Design the cutting pin for a hand punch that makes 1.5 mm holes in soft metal up to 1.0 mm thick. It works in a 1.60 mm die.

The pin fits a jaw nose 4.1 mm thick. From the back, the hole is M3 × 0.5 for 3 mm, then plain, 2.45 mm, toward the working face. A standard M3 nut, 2.4 mm high, locks it on the back. The nut has to pass over the working end. The tip must stand 5.5 mm proud of the face, and the user must be able to set that depth and change the pin with a screwdriver and a spanner.

Cutting pushes on it with up to 1.4 kN, and stripping pulls with about 100 N. 10,000 a year, plus spares.

The tip is 1.48 mm, which leaves 0.06 mm a side in the die. At 1.4 kN it carries 810 MPa, so it is O1 tool steel at 60 HRC. The thread and head are tempered back to 40 HRC so they don't snap.

Threads do not centre a pin. A 2.44 mm pilot, ground in the same holding as the tip, does that in the plain part of the hole, and it still passes through an M3 nut. From the pilot the tip grows out of a 5 mm radius arc, 2.1 mm long, so there is no sharp corner where it would break.

The thread is 4.4 mm long: 2.4 mm for the nut and 2 mm in the jaw. Above it a 2.3 mm neck, 1 mm long, gives the thread a run-out. The head is 4.2 mm across, small enough for a spanner to pass over to the nut, with a 1 mm screwdriver slot.

The model, in CadQuery:

```python
"""Punch pin. The M3 shank sets the depth; the slot takes a screwdriver.

The origin is under the head, with the tip toward -z. The jaw's back is then at z = -3.4 and its face at z = -7.5.
FACE and NOSE_BACK are measured from the jaw's own origin; here they only give the nose's thickness.
"""

import math
import cadquery as cq

FACE = -7.2
NOSE_BACK = -3.1
SEAT_D = 2.45
DIE_D = 1.6
DIE_PLAY = 0.06
M3_NUT = (5.5, 2.4)
M3 = 3
PUNCH_D, PUNCH_OUT, PUNCH_HEAD, PUNCH_CHAMFER = DIE_D - 2 * DIE_PLAY, 5.5, (4.2, 1.9), 0.3
PUNCH_NECK, PUNCH_SLOT, PUNCH_ROOT_R = (2.3, 1), (1, 0.8), 5
PUNCH_ENGAGED, PUNCH_PILOT = 2, (SEAT_D - 0.01, 1.7)  # the pilot is ground with the tip, passes the M3 nut, and centres the tip in the seat
PUNCH_THREAD = M3_NUT[1] + PUNCH_ENGAGED
PUNCH_TIP = PUNCH_OUT + NOSE_BACK - FACE - PUNCH_ENGAGED - PUNCH_PILOT[1]
PUNCH_ROOT = math.sqrt(PUNCH_ROOT_R**2 - (PUNCH_ROOT_R - (PUNCH_PILOT[0] - PUNCH_D) / 2) ** 2)

# half section, from the tip upward
part = (
    cq.Workplane("XZ")
    .moveTo(0, -PUNCH_NECK[1] - PUNCH_THREAD - PUNCH_PILOT[1] - PUNCH_TIP)
    .hLineTo(PUNCH_D / 2)
    .vLine(PUNCH_TIP - PUNCH_ROOT)
    .tangentArcPoint(((PUNCH_PILOT[0] - PUNCH_D) / 2, PUNCH_ROOT), relative=True)
    .vLine(PUNCH_PILOT[1])
    .hLineTo(M3 / 2)
    .vLine(PUNCH_THREAD)
    .hLineTo(PUNCH_NECK[0] / 2)
    .vLine(PUNCH_NECK[1])
    .hLineTo(PUNCH_HEAD[0] / 2)
    .vLine(PUNCH_HEAD[1] - PUNCH_CHAMFER)
    .line(-PUNCH_CHAMFER, PUNCH_CHAMFER)
    .hLineTo(0)
    .close()
    .revolve(360, (0, 0, 0), (0, 1, 0))
)

slot = cq.Workplane("XY", origin=(0, 0, PUNCH_HEAD[1])).box(2 * PUNCH_HEAD[0], PUNCH_SLOT[0], 2 * PUNCH_SLOT[1])

result = part.cut(slot)
```
